- Covers the raw rear edge of a camera housing on top of a robotic mower, in the gap ahead of the key console.
- Datum: x from the drive axle, negative forward; z above ground; widths from the centreline.
- Housing: an arch whose rear edge lies near x = -259. Its roof is 246 mm high at x = -266 and 247 mm at x = -258. The sides are about 44 mm out and lean slightly inward; the shoulders are bevelled over 5.6 mm across and 4 mm down.
- Shell below: 228 to 231 mm high on the centreline here, rising rearward.
- Gap: the housing's base plate ends at x = -266.6, and the console begins at x = -258.
- No load but handling. Sun and rain.
- 100,000 a year.

With only 8.6 mm between base plate and console, the cover becomes a narrow arch, 7.9 mm long, which stands on the shell with its two feet and is glued to the housing. The glue gap is 0.1 mm at the front edge.

It is about 4.2 mm thick at the sides. On the roof a sloping cut thins it to about 1 mm in front and lets it rise to full thickness at the rear, so only a low step faces forward there.

ASA keeps its colour in the sun. The piece is injection moulded and drawn along the housing's length, because an arch drawn upward would need draft on its front and rear faces, which stay upright in the narrow gap. Inside and outside therefore widen rearward by 0.7°, and the feet are cut to the shell's slope.

CAD program (build123d, mm):

```python
"""Camera collar."""

import math
from functools import cache
from build123d import *

STATIONS = [
    (-414, 14, 114, 132, 60, 12, 9), (-412, 32, 114, 139, 50, 12, 9), (-408, 52, 114, 145, 35, 12, 9),
    (-402, 72, 114, 151, 22, 12, 9), (-394, 92, 114, 158, 12, 12, 10), (-381, 116, 114, 169, 5, 12, 11),
    (-363, 141, 114, 182, 0, 11, 12), (-338, 165, 116, 198, 0, 10, 14), (-303, 184, 120, 215, 0, 9, 16),
    (-268, 193, 127, 228, 0, 8, 18), (-229, 197, 134, 239, 0, 8, 19), (-188, 196, 142, 247, 0, 7, 19),
    (-163, 190, 147, 250, 2, 6, 18), (-144, 178, 153, 252, 10, 5, 15), (-127, 159, 163, 253, 26, 4, 11),
    (-111, 139, 171, 254, 48, 3, 8), (-95, 126, 175, 254, 68, 2.5, 6), (-60, 116, 183, 254, 90, 2.5, 5),
    (-14, 112, 191, 252, 100, 2.5, 5), (40, 109, 201, 248, 100, 2.5, 5), (72, 105, 207, 243, 100, 2, 5),
    (86, 100, 209, 239, 100, 1.5, 5), (96, 90, 211, 231, 100, 1.5, 5), (102, 76, 212, 221, 100, 1.5, 5),
    (104, 62, 213, 216, 100, 1.5, 5)]
ROWS = 44
SLOPING = [(1, 0), (0.99, 0.13), (0.87, 0.38), (0.65, 0.75), (0.38, 0.99), (0, 1.005)]
SQUARE = [(1, 0), (0.985, 0.3), (0.965, 0.68), (0.9, 0.96), (0.55, 0.995), (0, 1.002)]
GLUE = 0.1
CAMERA_NECK = -327.5
CAMERA_HALF = 44
CAMERA_TOP = 238
CAMERA_RISE = 0.13
COLLAR = [(-266.3, 210), (-266.3, 247), (-258.4, 252), (-258.4, 210)]
TOP, FRONT = Plane.XY, Plane.YZ
SIDE = Plane.XZ  # u is x, v is z, and the height runs toward -y


def tan(degrees):
    return math.tan(math.radians(degrees))


def across(half):
    """A whole outline, seen from the front, from the half with y > 0."""
    return [*half, *[(-c[0], *c[1:]) for c in reversed(half) if c[0]]]


def grown(corners, by):
    """The outline moved outward; its radii follow."""
    points = [Vector(c[0], c[1]) for c in corners]
    hand = math.copysign(1, sum(a.cross(b).Z for a, b in zip(points, points[1:] + points[:1])))
    moved = []
    for k, point in enumerate(points):
        a, b = (point - points[k - 1]).normalized(), (points[(k + 1) % len(points)] - point).normalized()
        point = point + Vector(a.Y + b.Y, -a.X - b.X) * (hand * by / (1 + a.dot(b)))
        radius = corners[k][2] if len(corners[k]) > 2 else 0
        moved.append((point.X, point.Y, radius and max(radius + by * hand * math.copysign(1, a.cross(b).Z), 0.2)))
    return moved


def loop(corners, plane=TOP, height=0):
    points = [plane.from_local_coords((c[0], c[1], height)) for c in corners]
    turns = []
    for k, point in enumerate(points):
        radius = corners[k][2] if len(corners[k]) > 2 else 0
        a, b = (points[k - 1] - point).normalized(), (points[(k + 1) % len(points)] - point).normalized()
        half = math.radians(a.get_angle(b)) / 2
        back, crown = radius / math.tan(half), radius / math.sin(half) - radius
        turns.append((point + a * back, point + (a + b).normalized() * crown, point + b * back) if radius else (point,))
    edges = []
    for turn, following in zip(turns, turns[1:] + turns[:1]):
        if len(turn) == 3:
            edges.append(Edge.make_three_point_arc(*turn))
        if (turn[-1] - following[0]).length > 1e-6:
            edges.append(Edge.make_line(turn[-1], following[0]))
    return Wire(edges)


def prism(corners, start, end, draft=0, plane=TOP):
    """The outline at height start, drawn to height end; it narrows by the draft, or widens if that is negative."""
    if not draft:
        return Solid.extrude(Face(loop(corners, plane, start)), plane.z_dir * (end - start))
    far_end = grown(corners, -abs(end - start) * tan(draft))
    return Solid.make_loft([loop(corners, plane, start), loop(far_end, plane, end)], ruled=True)


def cut(*tools):
    add(list(tools), mode=Mode.SUBTRACT)


def trim(tool):
    add(tool, mode=Mode.INTERSECT)


@cache
def rows():
    """The stations at even steps along the plan, on curves that never overshoot them."""
    steps = [math.hypot(b[0] - a[0], b[1] - a[1]) ** 0.7 for a, b in zip(STATIONS, STATIONS[1:])]
    rates = [[(v - u) / h for u, v in zip(a, b)] for a, b, h in zip(STATIONS, STATIONS[1:], steps)]
    slopes = [rates[0], *([2 * p * q / (p + q) if p * q > 0 else 0 for p, q in zip(a, b)] for a, b in zip(rates, rates[1:])), rates[-1]]
    even = []
    for i in range(ROWS):
        s, k = i * sum(steps) / (ROWS - 1), 0
        while k < len(steps) - 1 and s > steps[k]:
            s, k = s - steps[k], k + 1
        t, h = s / steps[k], steps[k]
        even.append([(1 + 2 * t) * (1 - t) ** 2 * a + t * (1 - t) ** 2 * h * p + t * t * (3 - 2 * t) * b + t * t * (t - 1) * h * q
                     for a, b, p, q in zip(STATIONS[k], STATIONS[k + 1], slopes[k], slopes[k + 1])])
    return even


@cache
def top_skin(out=0, below=0):
    """The solid under the shell's outer face, moved outward by out, and reaching below the rim by so much."""
    net = []
    for x, half, rim, crown, square, _, _ in rows():
        shares = [[u + (v - u) * square / 100 for u, v in zip(a, b)] for a, b in zip(SLOPING, SQUARE)]
        right = [Vector(x, half * u, rim + (crown - rim) * v) for u, v in shares]
        net.append(right + [Vector(p.X, -p.Y, p.Z) for p in right[-2::-1]])
    last, spans, sections = len(net[0]) - 1, len(net[0]) - 3, []
    for i, row in enumerate(net):
        poles = []
        for j, pole in enumerate(row):
            along = net[min(i + 1, ROWS - 1)][j] - net[max(i - 1, 0)][j]
            across = (pole - row[max(j - 1, 0)]).normalized() + (row[j + 1] - pole).normalized() if 0 < j < last else row[min(j + 1, last)] - row[max(j - 1, 0)]
            moved = pole + across.cross(along).normalized() * out
            x = pole.X + math.copysign(1, pole.X) * out if i in (0, ROWS - 1) else moved.X
            poles.append(Vector(x, moved.Y, pole.Z - below if j in (0, last) else moved.Z))
        arch = Edge.make_bspline(poles, [0] * 3 + list(range(spans + 1)) + [spans] * 3, 3)
        sections.append(Wire([arch, Edge.make_line(poles[-1], poles[0])]))
    return Solid.make_loft(sections)


def camera_section(x, out=0):
    """Across the camera housing at x: leaning sides, bevelled shoulders."""
    top = CAMERA_TOP + CAMERA_RISE * (x - CAMERA_NECK)
    return grown(across([(CAMERA_HALF + 0.6, 190), (CAMERA_HALF - 0.4, top - 4, 1), (CAMERA_HALF - 6, top, 2)]), out)


def collar_hull(out):
    """It follows the housing, and widens rearward by its draft."""
    front = COLLAR[0][0]
    return Solid.make_loft([loop(camera_section(x, out + (x - front) * tan(0.7)), FRONT, x) for x in (front - 4, front + 12)], ruled=True)


with BuildPart() as collar:
    add(collar_hull(4.3))
    trim(prism(COLLAR, -60, 60, plane=SIDE))
    cut(collar_hull(GLUE))
    cut(top_skin(GLUE / 2))

result = collar.part
```
